Job: close the outer end of a drive wheel's bearing housing, and hold the bearing there against sideways push.

All depths are from the housing's open face, inward unless stated. The bore is 140 mm. The bearing's outer ring fills it from 19 mm down, and its end face is bare from 124 mm diameter outward. A lock nut, 105 mm across, turns with the axle and comes up to 2 mm below the face. The 70 mm axle itself ends 2 mm outside the face. The housing has six M8 holes, 18 mm deep, on a 164 mm circle. A sheet skirt hangs 30 mm outside the face, and bolt heads must fit in front of it too.

The bearing pushes outward with up to 20 kN. Grease must stay in and dust out. Eighty a year are needed.

The cover is a cup: its rim reaches in to the bearing, and its hollow clears what turns.

The spigot is 139.92 mm in diameter and 18.8 mm long, so it stops 0.2 mm short of the ring. The flange therefore seats on the housing and is not held off by the bearing. The hollow is 124 mm wide, round a 105 mm nut, and goes 6 mm into the flange, 4 mm past the axle's end. That leaves a 10 mm end wall.

The flange is 184 mm across and 16 thick. The push acts 16 mm inside the bolt circle: 20 kN x 16 mm, spread over a 440 mm circumference, bends it to about 17 MPa. Each of the six bolts, in 9 mm holes, sees 3.3 kN. With 5 mm bolt heads the whole stands 21 mm out, of the 30 available.

It is turned from a sawn C45 slug; at 80 a year, so plain a disc would not repay a casting pattern.

CAD program (FreeCAD, mm):

```python
"""Blind cover. z = 0 is the housing's open face, and z points outward, so that the brief's depths are negative."""

import math
import FreeCAD as App
import Part
from FreeCAD import Vector

BEARING_OD = 140
BEARING_W = 33
HOUSING_W = 66
HOUSING_LIP = 14
COVER_D = 184
COVER_T = 16
COVER_PCD = 164
COVER_BOLTS = 6
COVER_ROOM = 124


def stair(start, *rows):
    """Corners (radius, z) of a stepped round; each row is a diameter and where it ends."""
    corners = []
    for d, end in rows:
        corners += [Vector(d / 2, 0, start), Vector(d / 2, 0, end)]
        start = end
    return corners


def section(outer, inner, edge=1):
    """Half section of a turned piece, with a lead-in chamfer on each free edge."""
    corners = outer + inner[::-1]
    points = []
    for before, at, after in zip(corners[-1:] + corners, corners, corners[1:] + corners[:1]):
        u, v = at - before, after - at
        size = min(edge, 0.4 * u.Length, 0.4 * v.Length)
        if at.x and size and u.cross(v).y < 0:
            points += [at - u.normalize() * size, at + v.normalize() * size]
        else:
            points.append(at)
    return points


def turn(points):
    """Revolves a half section about z."""
    half = Part.Face(Part.makePolygon(points + points[:1]))
    return half.revolve(Vector(0, 0, 0), Vector(0, 0, 1), 360)


def drill(shape, d, places):
    """Holes right through, along z."""
    return shape.cut([Part.makeCylinder(d / 2, 120, Vector(x, y, -60)) for x, y in places])


def circle(diameter, count, start=0):
    return [(diameter / 2 * math.cos(a), diameter / 2 * math.sin(a)) for a in (math.radians(start + 360 * k / count) for k in range(count))]


SPIGOT_D, SPIGOT_L = BEARING_OD - 0.08, HOUSING_W - HOUSING_LIP - BEARING_W
BLIND_COVER = section(stair(0.2 - SPIGOT_L, (SPIGOT_D, 0), (COVER_D, COVER_T)), stair(0.2 - SPIGOT_L, (COVER_ROOM, 6), (0, COVER_T)))

lid = turn(BLIND_COVER)
lid = drill(lid, 9, circle(COVER_PCD, COVER_BOLTS))

result = lid
Part.show(result)
```
